- Holds an air cylinder over the filling opening of a pressure vessel. The cylinder's rod hangs down and lifts the cone that shuts the opening.
- Datum: the flat steel land round the opening, from 115 to 133 mm radius. The bridge stands on it.
- Cylinder: mounting face 130 mm above the land, on the opening's axis. Spigot 45 mm; four M8 threads on a 56.5 mm square; body 78 mm square.
- The cylinder pulls the cone up with at most 1.7 kN, and the bridge takes the reaction downward.
- Dry refractory mix, grain to 10 mm, falls past it at every filling and must get through.
- 20 a year.

Mix has to fall past this piece, so it should be narrow and open underneath. I bend one strip of 8 mm S355, 90 mm wide, into a portal 250 mm long and 130 mm high. That leaves 122 mm under the beam, open at both sides.

The legs stand between 117 mm and, at their outer corners, 133 mm from the axis, so they bear wholly on the land and can be welded there.

The load comes in at the screws, 28 mm from the middle. With the legs taken as hinged, 0.84 kN x 93 mm = 78 N m. Across the spigot hole 44 mm of width is left, a section modulus of 474 mm³, so the stress is about 165 MPa. That is why it is S355.

The spigot hole is 45.6 mm and centres the cylinder. Four 9 mm holes take its screws. Inside bends are 16 mm, twice the thickness.

The part in CadQuery (millimetres):

```python
"""Cone bridge. z = 0 is the cylinder's mounting face, on the opening's axis; the land is at z = -130."""

import cadquery as cq

BRIDGE_H, BRIDGE_T, BRIDGE_L, BRIDGE_W = 130, 8, 250, 90
LIFTER_SPIGOT = 45
LIFTER_HOLES = [(x, y) for x in (-28.25, 28.25) for y in (-28.25, 28.25)]
METRIC = {3: (0.5, 3.4), 4: (0.7, 4.5), 5: (0.8, 5.5), 6: (1, 6.6), 8: (1.25, 9), 10: (1.5, 11), 12: (1.75, 13.5), 16: (2, 17.5), 20: (2.5, 22)}


def clear(d):
    return METRIC[d][1]


def rounded_block(length, height, top, radius):
    """A block across the bridge's width, its two long top edges rounded."""
    return (
        cq.Workplane("XY", origin=(0, 0, top - height / 2))
        .box(length, BRIDGE_W, height)
        .edges("|Y and >Z")
        .fillet(radius)
    )


def make_cone_bridge():
    inside = rounded_block(BRIDGE_L - 2 * BRIDGE_T, BRIDGE_H - BRIDGE_T, -BRIDGE_T, 16)
    return (
        rounded_block(BRIDGE_L, BRIDGE_H, 0, 16 + BRIDGE_T)
        .cut(inside)
        .faces(">Z")
        .workplane(origin=(0, 0, 0))
        .hole(LIFTER_SPIGOT + 0.6)
        .faces(">Z")
        .workplane(origin=(0, 0, 0))
        .pushPoints(LIFTER_HOLES)
        .hole(clear(8))
    )


result = make_cone_bridge()
```
